A moulded 24-tooth gear serves as the crank of a small robot's claw, and this pin joins the link to it. The pin sits in a cross-shaped hole 8 mm from the gear's axis, 7.8 mm deep, made for a 4.8 mm cross axle with 1.8 mm arms. The hole is 0.04 mm tighter than the axle, and has a lead-in at each end that cuts back the corners between the arms, 0.6 mm deep. Take the gear's hub face as datum. The nylon link lies on it, 2 mm thick with a 5 mm eye, and needs 0.3 mm of end play. Another gear turns 3.7 mm from the face, and the link must never touch it. The link pulls with up to 80 N while it swings slowly and dry. Once fitted, the pin stays in for good. Ten are made a year.

The link has to be held between gear and pin, so the pin has a head: 6 mm across, 0.8 mm thick. It stands 3.1 mm out of the gear in all, which leaves 0.6 mm to the gear beyond and keeps the link 1.4 mm away from it.

I turn it from brass C360. Free-cutting brass gives a smooth journal for the nylon eye and holds its edges when the thin cross arms are milled. The journal is 4.8 mm across and 2.3 mm long, the link plus its play.

The cross end is 5.8 mm long with a 0.6 mm chamfer, and the hole's lead-in takes the corners between the arms over the first 0.6 mm, so 4.6 mm grips fully. The arms' ends bear from the gear's face on. It is pressed in, and its shape stops it turning. With the link at the far end of its play, the pin bends at the gear's face with 80 × 1.3 = 104 N mm, about 14 MPa, which is little for brass.

The model, in FreeCAD:

```python
"""Crank pin. The gear's hub face is at z = 0, and z points into the gear."""

import FreeCAD as App
import Part
from FreeCAD import Vector

PLAY = 0.3  # end play of what turns
AXLE_D, AXLE_ARM, AXLE_FILLET = 4.8, 1.8, 0.6
STUB_L, STUB_POINT = 5.8, 0.6  # length and chamfer of the cross end
LINK_T = 2
PIN_JOURNAL_L = LINK_T + PLAY
PIN_HEAD_D, PIN_HEAD_T = 6, 0.8  # keeps the link on the pin, and off the teeth beside it


def cross_gaps():
    """The four spaces between the arms of the toy cross axle, from z = 0 up."""
    corner = AXLE_ARM / 2
    gap = Part.makeBox(AXLE_D / 2, AXLE_D / 2, STUB_L + 1, Vector(corner, corner, 0))
    inner = [
        e for e in gap.Edges
        if e.CenterOfMass.x < corner + 0.01 and e.CenterOfMass.y < corner + 0.01
    ]
    gap = gap.makeFillet(AXLE_FILLET, inner)
    return [gap.rotated(Vector(0, 0, 0), Vector(0, 0, 1), a) for a in (0, 90, 180, 270)]


# journal and cross end in one length, with the seam turned into a gap of the cross
pin = Part.makeCylinder(AXLE_D / 2, PIN_JOURNAL_L + STUB_L, Vector(0, 0, -PIN_JOURNAL_L))
pin = pin.makeChamfer(STUB_POINT, [e for e in pin.Edges if e.CenterOfMass.z > STUB_L - 0.01])
pin = pin.rotated(Vector(0, 0, 0), Vector(0, 0, 1), 45)
pin = pin.cut(cross_gaps())

head = Part.makeCylinder(PIN_HEAD_D / 2, PIN_HEAD_T, Vector(0, 0, -PIN_JOURNAL_L - PIN_HEAD_T))
pin = pin.fuse(head)

result = pin
Part.show(result)
```
